- One half of the insulating housing of a fuse pole, 27 mm wide; the other half meets it on the pole's middle plane.
- Datum: x from the pole's centre, z from the foot, depth from the middle plane.
- 35 mm hat rail: face at z 5, one lip's edge at x 22.3.
- Fuse carrier: 8 mm trunnion at x −4, z 49.5, swinging 60°; springs beside the fuse reach 10.3 mm deep.
- Both ends: M5 screw at x ±39, head 8 mm wide at z 40 to 44; 12 mm copper straps, underside at z 23; jacketed cage 16 mm wide, rising 7.3 mm.
- Rail latch, 12.8 × 2.8 mm, sliding along x at z 2.
- Loads: 2.5 N·m on a screw, 80 N on the carrier's handle.
- 690 V inside, 5 W of fuse heat, closed indoor board.
- Limits: depth 13.5 mm, shoulders z 49.
- 150,000 a year.

Everything inside has to be laid in from the middle plane, so the half is a tray moulded in one pull across the pole, with 0.6° of draft on its rooms. Glass-filled, flame-retardant PA6 stands the heat and the screw's torque.

The room is 11.5 mm deep, 1.2 mm clear of the springs, which leaves a 2 mm side wall; a shallow band outside, for air between poles, takes 0.4 mm of it. The outline's walls are 1.6 mm. Ribs seat the straps, guide the cages against the torque and trap the screw heads.

Four tubular rivets close the pole. They are metal near 690 V, so each runs through a spigot 8 mm long that enters the other half: about 1 mm over the boss, 8 mm along the spigot and 1 mm over its tip make 10 mm of surface path. Three tongues, also 8 mm long, cross the seam beside live metal.

Slits in ends and nose let heat out. Those in front of the terminals are blind there and open through the side, but only the lower two at each end let heat out: a cage guide lies behind the uppermost and leaves the one below it a gap of 0.2 mm. That one must start at x 40.5, like the slit under it, to open by 1.2 mm; the uppermost has the rib under the screw's head behind it too and stays shut.

CAD program (build123d, mm):

```python
"""Shell."""

from functools import cache
from math import asin, cos, degrees, radians, sin
from build123d import *

SIDE = Plane.XZ
PITCH = 27
HALF = PITCH / 2
WALL, RIB, ROOM, DRAFT = 1.6, 1.2, 11.5, 0.6  # ROOM: depth inside a half
FIT, PLAY = 0.1, 0.25  # a side, on seated and on moving pieces
PIVOT, SWING = (-4, 49.5), 60
SHUT = Pos(*PIVOT) * Rot(0, 0, -SWING)


def shut(u, s):
    """(x, z) of a point of the shut carrier."""
    return tuple((SHUT * Pos(u, s)).position)[:2]


def polar(r, angle):
    return r * cos(radians(angle)), r * sin(radians(angle))


RAIL_Z, RAIL_X, RECESS = 5, 22.3, 35.4
HOOK = [(RAIL_X, 3.75), (RAIL_X - 1.2, 3.1), (20, 1.4), (20, 0)]
HUMP_X, HUMP_H, HUMP_R = 18.3, 0.3, 2.5
GUIDE, GUIDE_Y = (-43, RAIL_X - RECESS, 0, RAIL_Z + 1), 8
END, SHOULDER, LEDGE = 46, 48, 55
NOSE_X, NOSE_W = -18.3, 45
SEAT_U, NOSE_S = -1.5, 31.5
KNEE_U = (NOSE_X + NOSE_W - shut(0, NOSE_S)[0]) / cos(radians(SWING))
OUTLINE = [(-14.3, LEDGE), (NOSE_X, LEDGE), (NOSE_X, SHOULDER), (-END, SHOULDER), (-END, 9), (-43.5, RAIL_Z),
           (RAIL_X, RAIL_Z), (RAIL_X, 0), (37.5, 0), (END, 10), (END, SHOULDER), (NOSE_X + NOSE_W, SHOULDER),
           shut(KNEE_U, NOSE_S), shut(SEAT_U, NOSE_S), shut(SEAT_U, 21.2), shut(-10.9, 15.5)]
CROWN, CORNER_R, EDGE_R = (-4.7, 61.9), 0.6, 0.3
OPENING_X, LIP_U, LIP_Y = -15.4, -3.3, 9.8
LIP = [(LIP_U, NOSE_S - WALL), (LIP_U, NOSE_S + 1.2), (1, NOSE_S), (1, NOSE_S - WALL)]
BULGE, BULGE_R, BULGE_Z = 2.3, 32, (50, 59.5)  # the nose bows out round the fuse's way
LIP_S, LIP_LEAD, TRACK_R, TRACK_Y = 31.8, 5.5, 30.3, 6.2  # the lip leads the fuse's end onto a smooth track, which is also its stop
BAND, BAND_DEPTH, LAND_R = (-50, 50, 15.4, 41.7), 0.4, 4.2
FLUE = [(47, 15.6), (41.7, 17.2), (38.5, 20.5), (38.5, 37), (41.7, 40.2), (47, 41.5)]
FLUE_DEPTH, FLUE_WALL = 1.8, (36.5, 45, 12.5, 42.8)
VENT_W, VENT_R = 1.5, 0.55
VENT_SINK, VENT_Y = 0.6, 9.3  # in front of the terminal the slits are blind; the lower two open through the side, the guides shut the others or nearly so
END_VENTS = [(39.5, 28, 8.3), (40.5, 31.5, 3.3), (41.5, 35, 3.3), (42.5, 38.5, 3.3)]  # from x, at z, from depth
NOSE_VENTS = [(21.7, 59.7, 3.3), (21.5, 63.2, 3.3)]
SEAL, SEAL_D, SEAL_GROOVE, SEAL_SINK = (-8.4, 6.8), 1.8, (-4, 0, -0.7, 0.7), 0.8  # a wire through nose and carrier seals it shut
RIVET_X, RIVET_Z = 30.5, 44.2
RIVETS = [(RIVET_X, RIVET_Z), (-RIVET_X, RIVET_Z), (29.5, 12.8), (-RIVET_X, 9.5)]
RIVET_Y = 11
COUNTERBORE_R = 2.8
RIVET_HOLE, BOSS_R, SPIGOT_R, SPIGOT_H = 3.5, 3.6, 2.6, 8  # the spigots put 10 of creepage between live metal and rivets
SLOTS = [(end * 32.7, 36.7, 90) for end in (1, -1)] + [(0, 11.6, 0)]  # for the pole connectors: x, z, angle
SLOT_PLACES = [Pos(x, z) * Rot(0, 0, angle) for x, z, angle in SLOTS]
SLOT_L, SLOT_W, SLOT_MOUTH, SLOT_SINK = 6, 2, (8.4, 3), 1
SLOT_DEPTH, SLOT_WALL = 5, 1
COPPER_T = 0.8
STRAP_W = 12
SCREW_X, WELL_D, WELL_Z, RIM_D, RIM_Z = 39, 10, 46.5, 7.2, 43.6
FRAME = [(END - 0.3, 7.3, 10, 27.7), (END + 1.5, 6.8, 12, 26.8)]  # at x: half width, foot, foot of the arch
ARCH, ARCH_BOW, SILL_RISE = 2.3, 0.45, 0.3
ENTRY_Y, ENTRY_Z, ENTRY_H, MOUTH_Z = 3.6, 15.5, 7.7, 19.6
MOUTH = [(END - 1.8, 6.8, 4), (END + 1.6, 12, 11.4)]  # at x: width, height
SCREW_D = 5
SCREW_L = 15
CAGE_T = 2
CAGE_W = 10
TAIL_Z = ENTRY_Z + ENTRY_H - 0.2
PAD_T = 1.2
SCREW_Z = TAIL_Z + COPPER_T + PAD_T + SCREW_L
GUARD_T = 1
APRON_SLOT = [(42.7, ENTRY_Z + 1), (42.7, 8.6), (43.5, 8.6), (44.3, 9.5), (44.3, ENTRY_Z + 1)]
STOP_X, PARTITION, SCREEN = 19.2, (33.5, 34.7), (43.3, 44.4)
POCKET_Z, COLLAR_Z = ENTRY_Z - CAGE_T - GUARD_T - FIT, (SCREW_Z - 2, SCREW_Z - 2 * FIT)
END_RIBS = [(*PARTITION, 12, 33),  # stops the wire
            (SCREEN[0], END, 7, 47),  # screens the terminal
            (31, END, POCKET_Z - RIB, POCKET_Z),  # stops the open cage
            (34, END, *COLLAR_Z), (33.9, PARTITION[1], COLLAR_Z[0], 47),  # take the screwdriver's push
            (29.5, 34.2, 40.4, 47), (31, END, WELL_Z - RIB, 47), (31, 36.2, RIM_Z, 47), (41.8, END, RIM_Z, 47)]  # trap the screw's head
LAPS = [(*SCREEN, ENTRY_Z + ENTRY_H, 45.4), (-SCREEN[1], -SCREEN[0], ENTRY_Z + ENTRY_H, 45.4), (-27, NOSE_X + WALL, 45.1, 46.3)]
RIBS = [(STOP_X, STOP_X + RIB, 6, 29.5),  # stops the open carrier
        (STOP_X, 34, TAIL_Z - FIT - RIB, TAIL_Z - FIT),  # carries the upper strap
        (-33, -12.3, 6, 10.3),  # houses the latch spring
        (-RIVET_X, *LAPS[2][1:3], 47),  # root of the lap over the lower clip
        (28, PARTITION[1], 10.5, 15.5), (-PARTITION[1], -RIVET_X, 6, 14), (NOSE_X + NOSE_W - WALL, 30, 43.5, 47)]  # tie the bosses
CLIP_RIBS = [(19.7, 25, 22.2, 27), (24, 30.6, 22.2, 23.4), (30.1, 31.3, 13.1, 23), (29.5, 31.3, 13.1, 14.3),  # in (u, s): upper clip's seat
             (-4.3, 0.5, -19.3, -18.1), (-4.3, -3.1, -28.2, -18.1), (-4.3, -2.5, -28.2, -27.2), (-8, -4, -27.5, -24)]  # lower clip's seat
TOE_SLOTS = [(28.3, 29.5, 22, 24), (-2.5, -1.3, -20, -17.8)]
CAGE_GUIDES = [(34, 37, 12, 39), (41.7, 45, 12, 41)]  # take the screw's torque at the cage's corners
BODY_Y = 8.5
TRUNNION_D = 8
FRONT_U = 22.4
KNOB_ANGLE = 235
STUD_R = 1.2
STUD_AT = 12.5
STUD_LEAD = 7
LATCH_X, LATCH_Y, LATCH_Z = (-50, -13.5), 6.4, (2, 4.8)
KEEL_Y = 4.5
LATCH_TRAVEL = 4
LUG = (2.5, 7, 4)
ARM_Y = (3.5, 5.5)
PARK = 3.8
ARM_BARB = [(-29, ARM_Y[1]), (-27.4, LATCH_Y), (-27.1, LATCH_Y), (-26.35, ARM_Y[1])]
TOOTH = [(-0.5, 7), (0.6, 5.7), (0.9, 5.7), (3.2, 7)]  # from the parked barb's edge
COIL_D = 4
COIL_L = 10
COIL_Z = 6.9
COIL_X = LATCH_X[1] - LUG[0] - COIL_L


def span(x0, x1, z0, z1, mode=Mode.ADD):
    """A rectangle by its edges, in the open sketch."""
    with Locations(((x0 + x1) / 2, (z0 + z1) / 2)):
        Rectangle(abs(x1 - x0), abs(z1 - z0), mode=mode)


def outline(points, mode=Mode.ADD):
    """A polygon, in the open sketch."""
    turn = sum(a[0] * b[1] - a[1] * b[0] for a, b in zip(points, points[1:] + points[:1]))
    Polygon(*(points if turn > 0 else points[::-1]), align=None, mode=mode)


def extrude_drafted(part, amount, mode=Mode.ADD, angle=DRAFT):
    """Extrudes the last sketch, narrowing as it goes."""
    plane = part.pending_face_planes[0]
    pull = Plane(plane.origin, z_dir=plane.z_dir * amount)
    prisms = extrude(amount=amount, mode=Mode.PRIVATE).solids()
    add([p.draft([f for f in p.faces() if abs(f.normal_at().dot(pull.z_dir)) < 0.5], pull, angle) for p in prisms], mode=mode)


def both_ends(spans):
    return [(end * x0, end * x1, z0, z1) for x0, x1, z0, z1 in spans for end in (1, -1)]


def housing_profile():
    with BuildSketch() as profile:
        with BuildLine():
            Polyline(*OUTLINE)
            ThreePointArc(OUTLINE[-1], CROWN, OUTLINE[0])
        make_face()
    return profile.sketch


def vent(x, z, depth):
    """A slit round a corner of the housing."""
    with BuildPart() as blade:
        with BuildSketch(SIDE.offset(HALF + 1)):
            span(x, x + (9 if x > 0 else -9), z - VENT_W / 2, z + VENT_W / 2)
        extrude_drafted(blade, depth - HALF - 1)
        fillet(blade.faces().sort_by(Axis.Y)[-1].edges().filter_by(Axis.X), VENT_R)
    return blade.part


def side_vent(x, z, depth):
    """The slit's round end in the side wall."""
    with BuildPart() as blade:
        with BuildSketch(SIDE.offset(HALF + 1)) as slit:
            span(x, x + (9 if x > 0 else -9), z - VENT_W / 2, z + VENT_W / 2)
            fillet(slit.vertices(), VENT_R)
        extrude_drafted(blade, depth - HALF - 1)
    return blade.part


@cache
def housing_rooms():
    """The hollows of a half that open on the middle plane."""
    with BuildPart() as rooms:
        with BuildSketch(SIDE):
            add(housing_profile())
            offset(amount=-WALL, kind=Kind.INTERSECTION)
            for rib in RIBS + both_ends(END_RIBS):
                span(*rib, Mode.SUBTRACT)
            with Locations(SHUT):
                for rib in CLIP_RIBS:
                    span(*rib, Mode.SUBTRACT)
            span(COIL_X, LATCH_X[1], RAIL_Z + WALL, COIL_Z + COIL_D / 2 + 2 * FIT)
        extrude_drafted(rooms, ROOM)
        with BuildSketch(SIDE), Locations(*RIVETS):  # rivet bosses
            Circle(BOSS_R)
        extrude_drafted(rooms, HALF, Mode.SUBTRACT, -DRAFT)
        inside = SIDE.offset(ROOM)
        for spans, depth in (([FLUE_WALL], HALF - FLUE_DEPTH - WALL), (CAGE_GUIDES, CAGE_W / 2 + CAGE_T + GUARD_T + PLAY)):
            with BuildSketch(inside):
                for each in both_ends(spans):
                    span(*each)
            extrude_drafted(rooms, depth - ROOM, Mode.SUBTRACT)
        with BuildSketch(inside), Locations(PIVOT):  # the finger clicks past one stud when shut, the other when open, and bears on its flank
            with Locations(polar(STUD_AT, KNOB_ANGLE - SWING + STUD_LEAD), polar(STUD_AT, KNOB_ANGLE - STUD_LEAD)):
                Circle(STUD_R)
        extrude(amount=BODY_Y + 2 * PLAY - ROOM, mode=Mode.SUBTRACT)
        with BuildSketch(inside), Locations(*SLOT_PLACES):  # connector slots in their sleeves
            Rectangle(SLOT_L + 2 * SLOT_WALL, SLOT_W + 2 * SLOT_WALL)
        extrude_drafted(rooms, HALF - SLOT_DEPTH - ROOM, Mode.SUBTRACT)
        with BuildSketch(SIDE.offset(HALF - SLOT_DEPTH)), Locations(*SLOT_PLACES):
            Rectangle(SLOT_L + FIT, SLOT_W + FIT)
        extrude_drafted(rooms, SLOT_DEPTH - SLOT_SINK)
        with BuildSketch(SIDE):  # opening for the carrier
            outline([(OPENING_X, 52), shut(6, NOSE_S - WALL), shut(-14, NOSE_S - WALL), (OPENING_X, 70)])
        extrude_drafted(rooms, BODY_Y + PLAY)
        with BuildSketch(SIDE), Locations(SHUT):  # track for the fuse's end
            Circle(TRACK_R)
            span(LIP_U, FRONT_U, 0, NOSE_S, Mode.INTERSECT)
            outline([(0, 0), (LIP_U - 1, LIP_S), (LIP_U, LIP_S), (LIP_U + LIP_LEAD, NOSE_S - WALL)])
        extrude_drafted(rooms, TRACK_Y)
        with BuildSketch(SIDE):  # wire entries, and the slots of the guards' aprons
            span(APRON_SLOT[0][0], END + 2, ENTRY_Z, ENTRY_Z + ENTRY_H)
            outline(APRON_SLOT)
            mirror(about=Plane.YZ)
        extrude_drafted(rooms, ENTRY_Y)
        for spans, depth in (
                (both_ends([(32, 35, TAIL_Z - FIT, TAIL_Z + COPPER_T + FIT)]), STRAP_W / 2 + FIT),  # seats of the straps
                ([(-END, GUIDE[1] + 1, LATCH_Z[0] - PLAY, RAIL_Z)], LATCH_Y + PLAY),  # latch groove
                ([(-END, GUIDE[1] + 1, -1, 3)], KEEL_Y + PLAY),
                ([(COIL_X, LATCH_X[1], 4, 8)], COIL_D / 2 + PLAY),  # spring, and the way of the latch's lug
                ([(COIL_X + COIL_L - LATCH_TRAVEL, LATCH_X[1], 4, 8)], LUG[1] / 2 + PLAY)):
            with BuildSketch(SIDE):
                for each in spans:
                    span(*each)
            extrude_drafted(rooms, depth)
        with BuildSketch(), Locations((ARM_BARB[2][0] - PARK, 0)):  # parks the latch
            outline([(x, -y) for x, y in TOOTH])
        extrude(amount=RAIL_Z + 1, mode=Mode.SUBTRACT)
        with BuildSketch(SIDE), Locations(SHUT):
            for slot in TOE_SLOTS:
                span(*slot)
        extrude_drafted(rooms, STRAP_W / 2 + FIT)
        for end in (1, -1):
            for d, z0, z1 in ((WELL_D, WELL_Z, SHOULDER + 1), (RIM_D, RIM_Z - 1, SHOULDER), (SCREW_D + 2 * PLAY, TAIL_Z, RIM_Z)):  # screw well
                with Locations((end * SCREW_X, 0, (z0 + z1) / 2)):
                    Cylinder(d / 2, z1 - z0)
            for x, *size in MOUTH:  # flared mouth
                with BuildSketch(Plane.YZ.offset(end * x)), Locations((0, MOUTH_Z)):
                    Rectangle(*size)
            loft()
    return rooms.part


@cache
def housing_half():
    """What both halves of the housing share."""
    with BuildPart() as half:
        with BuildSketch(SIDE) as profile:
            add(housing_profile())
            outline(HOOK + [(RAIL_X + 1, 0), (RAIL_X + 1, HOOK[0][1])])
            with Locations((HUMP_X, RAIL_Z - HUMP_H + HUMP_R)):  # steadies the rail's lip in the hook
                Circle(HUMP_R)
            fillet([v for v in profile.vertices() if abs(v.X) > RAIL_X + 2 or v.Y > RAIL_Z + 1], CORNER_R)
        extrude_drafted(half, HALF)
        fillet(half.faces().sort_by(Axis.Y)[0].edges(), EDGE_R)
        front = NOSE_X + NOSE_W
        with BuildSketch(SIDE):  # bulge, blended into the shoulder
            x, z = front + BULGE, SHOULDER - 2 * FIT
            with BuildLine():
                blend = RadiusArc((x + CORNER_R, z), (x, z + CORNER_R), CORNER_R)
                rise = Line(blend @ 1, (x, BULGE_Z[0]))
                bow = TangentArc(rise @ 1, (front - EDGE_R, BULGE_Z[1]), tangent=(0, 1))
                Polyline(bow @ 1, (front - EDGE_R, z), blend @ 0)
            make_face()
        revolve(axis=Axis((x - BULGE_R, 0, 0), (0, 0, -1)), revolution_arc=degrees(asin((HALF - 0.7) / BULGE_R)))
        with BuildSketch(SIDE), Locations(SHUT):  # lip under the handle
            outline(LIP)
        extrude_drafted(half, LIP_Y)
        with BuildSketch(SIDE):  # latch guide
            span(*GUIDE)
        extrude_drafted(half, GUIDE_Y)
        for end in (1, -1):  # frames of the wire entries
            for x, y, foot, top in FRAME:
                with BuildSketch(Plane.YZ.offset(end * x)):
                    with BuildLine():
                        Polyline((-y, top), (-y, foot + SILL_RISE), (0, foot), (0, top + ARCH))
                        SagittaArc((-y, top), (0, top + ARCH), ARCH_BOW)
                    make_face()
            loft()
        add(housing_rooms(), mode=Mode.SUBTRACT)
        outside = SIDE.offset(HALF)
        with BuildSketch(outside):  # air gap between poles
            span(*BAND)
            with Locations(*RIVETS):
                Circle(LAND_R, mode=Mode.SUBTRACT)
        extrude(amount=-BAND_DEPTH, mode=Mode.SUBTRACT)
        with BuildSketch(outside):
            outline(FLUE)
            mirror(about=Plane.YZ)
        extrude_drafted(half, -FLUE_DEPTH, Mode.SUBTRACT, angle=3)
        with BuildSketch(outside), Locations(*SLOT_PLACES):
            SlotOverall(*SLOT_MOUTH)
        extrude(amount=-SLOT_SINK, mode=Mode.SUBTRACT)
        with BuildSketch(outside), Locations(*RIVETS):
            Circle(COUNTERBORE_R)
        extrude_drafted(half, RIVET_Y - HALF, Mode.SUBTRACT, angle=2)
        with BuildSketch(outside), Locations(SHUT):  # bearing and sealing hole
            Circle(TRUNNION_D / 2 + PLAY / 2)
            with Locations(SEAL):
                Circle(SEAL_D / 2)
        extrude(amount=ROOM - HALF, mode=Mode.SUBTRACT)
        with BuildSketch(outside), Locations(SHUT * Pos(*SEAL)):
            span(*SEAL_GROOVE)
        extrude(amount=-SEAL_SINK, mode=Mode.SUBTRACT)
        for x, z, depth in NOSE_VENTS:
            add([side_vent(x, z, ROOM), vent(x + VENT_R, z, depth)], mode=Mode.SUBTRACT)
        for end in (1, -1):
            add([side_vent(end * x, z, VENT_Y) for x, z, _ in END_VENTS], mode=Mode.SUBTRACT)
            add([vent(end * (END - VENT_SINK - FIT), z, depth) for _, z, depth in END_VENTS], mode=Mode.SUBTRACT)
    return half.part


def rivet_holes():
    with BuildPart() as holes:
        with BuildSketch(SIDE.offset(RIVET_Y)), Locations(*RIVETS):
            Circle(RIVET_HOLE / 2)
        extrude_drafted(holes, -RIVET_Y - SPIGOT_H)
    return holes.part


def laps(play, depth):
    """Tongues of the shell that cross the seam where live metal lies near it; with play, their room in the other half."""
    with BuildPart() as tongues:
        with BuildSketch(SIDE):
            for x0, x1, z0, z1 in LAPS:
                span(x0 - play, x1 + play, z0 - play, z1 + play)
        extrude_drafted(tongues, depth)
    return tongues.part


with BuildPart() as shell:
    add(housing_half())
    with BuildSketch(SIDE), Locations(*RIVETS):
        Circle(SPIGOT_R)
    extrude_drafted(shell, -SPIGOT_H)
    add(rivet_holes(), mode=Mode.SUBTRACT)
    add(laps(0, -SPIGOT_H))
    mirror(about=SIDE, mode=Mode.REPLACE)

result = shell.part
```
